The right wheel of a pool cleaner is driven by a glass-filled PBT shaft, which needs a bearing in the body's side. Depths run inward from the side wall's outer face.
- Housing: four ribs, 2 to 3 mm wide, leave a bore of 18.4 mm at the face, narrowing to 17.4 mm at 48 mm depth, open beyond.
- A gear's face stands at 68.2 mm depth.
- Shaft: an 11.2 mm journal from 64.4 to 68.2 mm depth. A second, 13 mm long, tapers from 12.5 to 12.75 mm and ends 3.4 mm outside the wall. A 15.2 mm collar begins 3.6 mm outside.
- A cover plate stands 4 mm outside the wall, from 8.6 mm above the axis upward.
- Load: 68 N of tooth force 16 mm outside the wall, at 233 rpm.
- Must not creep out; no grease, sandy water.
- 40,000 a year.

The tooth force acts outside the wall, so the outer journal carries 68 × 82.5/63 = 89 N and the inner one about 21 N. A long sleeve supports both. At the outer journal the pressure is about 0.5 MPa, which is modest for water-lubricated acetal.

The core draws out through the outer end, so the bore widens that way by 0.6° per side, from 11.5 to 13 mm. It follows the shaft's own taper with 0.24 mm of clearance at the outer journal.

Outside, the sleeve has the housing's taper and is 0.08 mm larger, so it grips along the ribs' full 48 mm when pushed home. A slimmer nose runs on to 67.9 mm depth, just short of the gear. A flange 22.8 mm across and 3.4 mm thick lies between the ribs' ends and the cover plate. It holds the sleeve even if the press fit relaxes, and the shaft's collar runs against it.

The model, in FreeCAD:

```python
"""Right bearing, turned about X. The side wall's outer face is at x = -111.2, and depth runs from there toward +x."""

import FreeCAD as App
import Part
from FreeCAD import Vector
from math import radians, tan

DRAFT = 0.6  # degrees, on ribs, bores and inner walls
GEAR_X, GEAR_W = -37, 12
SLIDE_OUT = 114.6
BODY_X = 111.2
RIGHT_BOX = -63.2
SLEEVE_R = 8.7


def lean(depth, angle=DRAFT):
    return abs(depth) * tan(radians(angle))


def revolved(profile):
    """A profile of (radius, place along the axis) turned about X."""
    points = [Vector(x, 0, r) for r, x in profile]
    face = Part.Face(Part.makePolygon(points + points[:1]))
    return face.revolve(Vector(0, 0, 0), Vector(1, 0, 0), 360)


SLEEVE_IN = GEAR_X - GEAR_W / 2 - 0.3


def sleeve_bore(x):
    return 5.75 + lean(x - SLEEVE_IN)


seat = lambda x: SLEEVE_R + 0.04 + lean(x - RIGHT_BOX - 1)  # 0.08 tight in its housing
sleeve = revolved([(sleeve_bore(SLEEVE_IN), SLEEVE_IN), (seat(RIGHT_BOX) - 0.8, SLEEVE_IN), (seat(RIGHT_BOX) - 0.3, SLEEVE_IN - 0.5), (seat(RIGHT_BOX), RIGHT_BOX),
                   (seat(-BODY_X), -BODY_X), (11.4, -BODY_X), (11.4, -SLIDE_OUT), (sleeve_bore(-SLIDE_OUT), -SLIDE_OUT)])

result = sleeve
Part.show(result)
```
